- Half of the round housing for a drone's camera. Two halves meet on the upright plane through the lens axis, and the housing pitches 90 degrees each way.
- Datum: the housing's centre, with the pitch axis running sideways.
- Camera block: 44 × 44 mm, from 38 mm behind the centre to 44 mm ahead. Its lens looks out through a 46 mm bezel.
- On each side, a motor or an idler fixes to the housing 34 mm from the centre, with four M3 on a 20 mm circle round an 8 mm pilot. The motor is 42 mm across, and the camera's 2 mm cable comes in through its hollow shaft and the pilot.
- The two sides must line up on one axis.
- Room: fixed covers begin 51.5 mm to each side; a yoke passes 76 mm behind the centre.
- Rain, dust and sun; light, for quick pointing.
- 1,000 a year.

A sphere keeps the same gap to the yoke at every pitch angle, so I take a radius of 67.5 mm, 8.5 mm inside it. The sides are cut flat at 50 mm, which leaves 1.5 mm to the covers. A round recess in each flat takes the motor or idler down to its seat at 34 mm.

I want one mould for both halves. Each half therefore has a screw well on one side and a boss for a tapping screw on the other, and its rim has a lip on two quarters and a rebate on the other two. Turned face to face, they fit each other. Sealant in the step keeps water out of the rim. The screw wells open outward and their holes cross the joint, so the ends of the bosses get sealant too, and a dab round the camera's cable closes the pilot. The screw holes under the motor and the idler, and the idler's own pilot, lead inside as well, so both seats get a thin film of sealant.

PC-ABS with a 2.2 mm wall is light and tough. Sun would turn the plain grade brittle, so it must be a UV-stabilised one, coloured with carbon black. Notched ribs inside cradle the camera block, with a stop at each end.

A moulded hole wouldn't line up the two sides well enough, and a reamer alone would follow it. The 8 mm pilot is therefore moulded at 7.4 mm, then bored to 7.8 mm and reamed with the half located by the step in its rim. The screws round it have clearance and leave the centring to the pilot.

CAD program (build123d, mm):

```python
"""Ball half. The origin is the housing's centre; z runs outward along the pitch axis, and the lens looks toward -y."""

import math
from functools import cache
from build123d import *

GLUE = 0.2  # bond line on a diameter
DRAFT = 1.5
INSIDE_R, RIB_ROOT_R = 1.2, 0.6  # in the mouldings' inside corners: half a wall between walls, a quarter at ribs
CLEAR = {3: 3.4, 4: 4.5, 5: 5.5}
BALL_R = 67.5
BALL_WALL = 2.2
BALL_SIDE = 50
PITCH_MOTOR = (42, 22)
MOTOR_HOLES, MOTOR_BORE = [(x * 7.07, y * 7.07) for x in (-1, 1) for y in (-1, 1)], 8  # 20 mm circle
YOKE_X = 56
RECESS_X, BALL_SCREW_R = YOKE_X - PITCH_MOTOR[1], 36
BALL_LIP, BALL_LIP_PLAY = 1.5, 0.1  # a lip on two quarters of each rim stands in the other half's rebate, in sealant
BEZEL_D = 46
CAMERA_W = 44
CAMERA_L = (38, 44)


def sin(angle):
    return math.sin(math.radians(angle))


def tan(angle):
    return math.tan(math.radians(angle))


UP, DOWN = (0, 0, 1), (0, 0, -1)


def hole(at, along, d, depth, **more):
    return dict(at=at, along=along, d=d, depth=depth, **more)


def rod(at, along, d, length):
    return Solid.make_cylinder(d / 2, length, Plane(at, z_dir=along))


def cone(at, along, d0, d1, length):
    return Solid.make_cone(d0 / 2, d1 / 2, length, Plane(at, z_dir=along))


def drill(holes):
    """Cuts a list of holes in the piece that is being built; threads are plain, at their major diameter."""
    for cutters in ([rod(h["at"], h["along"], h.get("ream", h["d"]), h["depth"]) for h in holes],
                    [rod(h["at"], h["along"], h["tap"], h["tap_depth"]) for h in holes if "tap" in h],
                    [cone(h["at"], h["along"], h["countersink"], 0, h["countersink"] / 2) for h in holes if "countersink" in h]):
        if cutters:
            add(cutters, mode=Mode.SUBTRACT)


def revolved(profile, axis=Axis.Z):
    """A body of revolution: (r, z) points about Z, or (x, r) points about X."""
    with BuildPart() as body:
        with BuildSketch(Plane.XZ if axis == Axis.Z else Plane.XY):
            Polygon(*profile, align=None)
        revolve(axis=axis)
    return body.part


def pad(x0, x1, y0, y1, z0, z1, r=1.5, draft=DRAFT):
    """A drafted block with round corners, at its full size on z0."""
    x, y, rims = (x0 + x1) / 2, (y0 + y1) / 2, []
    for z, shrink in ((z0, 0), (z1, abs(z1 - z0) * tan(draft))):
        w, h = abs(x1 - x0) / 2 - shrink, abs(y1 - y0) / 2 - shrink
        rims.append(Pos(x, y, z) * rounded(mirrored([(w, -h, r), (w, h, r)])).outer_wire())
    return Solid.make_loft(rims, ruled=True)


def boss(x, y, z0, z1, d, draft=DRAFT):
    """A drafted round boss or core pin that is d across at its free end, z1."""
    return cone((x, y, z0), UP if z1 > z0 else DOWN, d + 2 * abs(z1 - z0) * tan(draft), d, abs(z1 - z0))


def slab(x0, x1, y0, y1, z0, z1):
    return Solid.make_box(x1 - x0, y1 - y0, z1 - z0, Plane((x0, y0, z0)))


def rounded(points):
    """The face inside (x, y) or (x, y, corner radius) points."""
    if sum(a[0] * b[1] - a[1] * b[0] for a, b in zip(points, points[1:] + points[:1])) < 0:
        points = points[::-1]
    corners, edges = [], []
    for before, here, after in zip(points[-1:] + points, points, points[1:] + points[:1]):
        at, r = Vector(here[:2]), here[2] if len(here) > 2 else 0
        a, b = ((Vector(p[:2]) - at).normalized() for p in (before, after))
        half = a.get_angle(b) / 2
        corners.append((at + a * (r / tan(half)), at + (a + b).normalized() * (r / sin(half) - r), at + b * (r / tan(half))) if r else (at,))
    for corner, following in zip(corners, corners[1:] + corners[:1]):
        if len(corner) == 3:
            edges.append(Edge.make_three_point_arc(*corner))
        edges.append(Edge.make_line(corner[-1], following[0]))
    return Face(Wire(edges))


def mirrored(half):
    """The whole of an outline that is symmetric about its y axis."""
    return half + [(-p[0], *p[1:]) for p in reversed(half) if p[0]]


def ball_body(inset=0):
    r, side, well, floor = BALL_R - inset, BALL_SIDE - inset, 24 + inset, RECESS_X - inset * 1.14
    rim = math.sqrt(r * r - side * side)
    with BuildPart() as body:
        with BuildSketch(Plane.XZ) as section:
            with BuildLine():
                RadiusArc((r, 0), (rim, side), -r)
                Polyline((rim, side), (well + 0.4, side), (well, floor), (0, floor), (0, 0), (r, 0))
            make_face()
            fillet([v for v in section.vertices() if v.X > 1 and abs(v.Y - floor) < 0.01], INSIDE_R + inset)
            if inset:
                fillet(section.vertices().group_by(Axis.Y)[-1], INSIDE_R)
        revolve(axis=Axis.Z)
    return body.part


BALL_WELLS = [(BALL_SCREW_R, 4), (-BALL_SCREW_R, 12)]  # the screw's side, the thread's side


def ball_wells(d=6, lower=0):
    return [boss(x, 0, BALL_SIDE + 1, z * (not lower), d, 0.6) for x, z in BALL_WELLS]


def lens_opening():
    return rod((0, -50, 0), (0, -1, 0), BEZEL_D + GLUE, 70)


def camera_cradle():
    """Two notched ribs that the camera block lies in, and a stop at each of its ends."""
    half = CAMERA_W / 2
    notch = pad(-half, half, -40, 40, half, 0, 0.5, -1)
    return ([pad(-half - 5, half + 5, y - 1.2, y + 1.2, BALL_SIDE, half - 8, 0.3, 0.6) - notch for y in (-32, 32)]
            + [pad(-1.2, 1.2, *sorted((end * (at - 0.25), end * (at + 5))), BALL_SIDE, half - 3, 0.3, 0.6) for end, at in zip((1, -1), CAMERA_L)])


def rim_quarters(turn, outside, z0, z1, short=0):
    """Two opposite quarters of the rim's inner half."""
    inner = BALL_R - BALL_WALL - (0 if z1 < 0 else 1)
    band = revolved([(inner, z0), (outside, z0), (outside - 0.1, z1), (inner + 0.1, z1)])
    return [band & (Rot(0, 0, a) * slab(short, BALL_R, short, BALL_R, -5, 5)) for a in (turn, turn + 180)]


BALL_HOLES = [hole((0, 0, RECESS_X), DOWN, MOTOR_BORE - 0.2, 8, ream=MOTOR_BORE)]


def ball_room():
    body = ball_body(BALL_WALL)
    with BuildPart() as room:
        add(body)
        for posts, r in ((ball_wells(9.4, 1), INSIDE_R), (camera_cradle(), RIB_ROOT_R)):
            add(posts, mode=Mode.SUBTRACT)
            fillet([e for e in room.edges(Select.LAST).group_by(Axis.Z)[-1] if abs(e.center().Y) < CAMERA_L[1] - 0.5], r)
    return room.part


@cache
def ball_moulding():
    step, room = BALL_R - BALL_WALL / 2, ball_room()
    lips, rebates = rim_quarters(0, step - BALL_LIP_PLAY, 0, -BALL_LIP, BALL_LIP_PLAY), rim_quarters(90, step, 0, BALL_LIP + 0.2)
    with BuildPart() as half:
        add(ball_body())
        add(room, mode=Mode.SUBTRACT)
        add(lips)
        add(rebates, mode=Mode.SUBTRACT)
        add(ball_wells() + [lens_opening()], mode=Mode.SUBTRACT)
        drill([hole((BALL_SCREW_R, 0, 0), UP, 3.2, 6), hole((-BALL_SCREW_R, 0, 0), UP, 2.4, 14), hole((0, 0, 28), UP, MOTOR_BORE - 0.6, 8)] + [hole((x, y, 28), UP, CLEAR[3], 8) for x, y in MOTOR_HOLES])
    return half.part


moulding = ball_moulding()
with BuildPart() as half:
    add(moulding)
    drill(BALL_HOLES)

result = half.part
```
